- Connects two steel rails to earth as they are plugged onto a plastic block, before any live pole touches.
- Datum: the joint's middle and the block's side face; out is away from the block.
- Block: a lug 3.8 mm wide and 8.2 mm high, centred 2.5 mm above the middle, and two 2.4 mm pegs, 21 mm apart, one above and one below.
- Rails: they end 4.5 mm from the middle. Their bare inside wall lies 1.5 mm out, flat over the middle 17 mm of its height.
- Under the wall, a plastic face lies 1.9 mm in from the datum.
- Live poles can touch in the last 12 mm of travel; earth must lead by 10 mm or more.
- A steel sleeve, bolted onto both rails afterwards, carries the fault current.
- 10,000 a year, plugged a few times in a lifetime.

One strip can serve both rails: a seat in the middle and a bow on each side. I stamp it from 0.5 mm brass C260, tinned, which conducts well and still springs.

Each bow steps down to the plastic face, rises to a crown 26 mm from the middle and comes down to a second foot. The crown stands about 0.9 mm beyond the rail's wall. As a beam on feet 34.5 mm apart it presses with about 20 N, and the stress is near 260 N/mm², so the strip must be hard. All bends have a 2 mm inside radius, four times the thickness.

The rail's edge meets the long outer slope with 26 mm still to go. Earth therefore leads the poles by 14 mm, and the slope guides the edge in.

The strip is 16 mm wide, which keeps it on the flat of the wall. The seat is 26 mm high, with a window that clears the lug by 0.2 mm a side and two 2.5 mm holes for the pegs.

CAD program (CadQuery, mm):

```python
"""Earth contact. Its seat goes over the block's back lug and is staked above and below that.

x runs along the rails from the joint's middle, y outward from the rails' middle: the block's side face is at y = BOW_Y = 20.7.
"""

from math import cos, radians, sin, tan
import cadquery as cq

ROOT_R = 0.4
RAIL = 46
CASING_T = 0.8
WINDOW_W, WINDOW_H, WINDOW_Z = 4, 9, 2.5
POLES_Y = -1.5
BLOCK_W = 44.4
BLOCK_PLAY = 0.2
BOW_T, BOW_R, BOW_W, BOW_BITE = 0.5, 2, 16, 1  # the width stays on the flat of the rail's wall
BOW_FLAT, BOW_STEP, BOW_RISE, BOW_LIP = 5, 25, 13, 3
BOW_SEAT_W, BOW_SEAT_H, BOW_SEAT_R = 7, 26, 1.2
BOW_WINDOW = (WINDOW_W + BLOCK_PLAY, WINDOW_H - 2 * BLOCK_PLAY, ROOT_R)
PEG_HOLE_D = 2.5
PEG_PITCH = 21
BOW_Y = POLES_Y + BLOCK_W / 2
PEGS = [(0, side * PEG_PITCH / 2) for side in (-1, 1)]
CARRIER_W = 40.6


def setback(turn, radius, thickness):
    """How much a bend shortens the middle line of a strip on each side of its corner."""
    return (radius + thickness / 2) * tan(radians(turn / 2))


def bend(section, heading, turn, radius, thickness):
    """Draw a bend along the strip's right-hand side, which is the outside of a turn to the left."""
    side_r = radius + thickness if turn > 0 else radius
    chord = 2 * side_r * sin(radians(abs(turn) / 2))
    direction = radians(heading + turn / 2)
    return section.tangentArcPoint((chord * cos(direction), chord * sin(direction)))


def strip(start, heading, thickness, course):
    """The section of a bent strip, from the right-hand corner of its start.

    A course lists, in turn: a straight run, a turn to the left, and that turn's inside radius.
    """
    section = cq.Workplane("XY").moveTo(*start)
    for run, turn, radius in course:
        section = section.polarLine(run, heading)
        if turn:
            section = bend(section, heading, turn, radius, thickness)
        heading += turn

    # across the end, and back along the other side
    section = section.polarLine(thickness, heading + 90)
    heading += 180
    for run, turn, radius in reversed(course):
        if turn:
            section = bend(section, heading, -turn, radius, thickness)
        heading -= turn
        section = section.polarLine(run, heading)
    return section.close()


def bow_course():
    """From the earth contact's middle to one lip: down to a foot on the plastic face, up to a crown about 0.9 beyond the inside of the rail's wall, down to a second foot."""
    foot = POLES_Y + CARRIER_W / 2
    knee, heel, crown = (setback(turn, BOW_R, BOW_T) for turn in (BOW_STEP, BOW_STEP + BOW_RISE, 2 * BOW_RISE))
    step = (BOW_Y - foot) / sin(radians(BOW_STEP)) - knee - heel
    flank = (RAIL / 2 - CASING_T + BOW_BITE - BOW_T - foot) / sin(radians(BOW_RISE)) - heel - crown
    return [(BOW_FLAT, -BOW_STEP, BOW_R), (step, BOW_STEP + BOW_RISE, BOW_R), (flank, -2 * BOW_RISE, BOW_R),
            (flank + heel, BOW_STEP + BOW_RISE, BOW_R), (BOW_LIP, 0, 0)]


contact = (
    strip((0, BOW_Y), 0, BOW_T, bow_course())
    .extrude(BOW_W / 2, both=True)
    .mirror("YZ", union=True)
)

seat_plane = cq.Workplane("XZ", origin=(0, BOW_Y, 0))
seat = (
    seat_plane.rect(2 * BOW_FLAT, BOW_W).extrude(-BOW_T)
    .union(seat_plane.rect(BOW_SEAT_W, BOW_SEAT_H).extrude(-BOW_T))
    .edges("|Y").sort(lambda e: e.Center().Length)[:4]  # the inner corners
    .fillet(BOW_SEAT_R)
)

window_w, window_h, window_r = BOW_WINDOW
window = (
    seat_plane.center(0, WINDOW_Z)
    .rect(window_w, window_h)
    .extrude(-BOW_T)
    .edges("|Y").fillet(window_r)
)

contact = (
    contact.union(seat)
    .cut(window)
    .copyWorkplane(seat_plane)
    .pushPoints(PEGS)
    .hole(PEG_HOLE_D)
)

result = contact
```
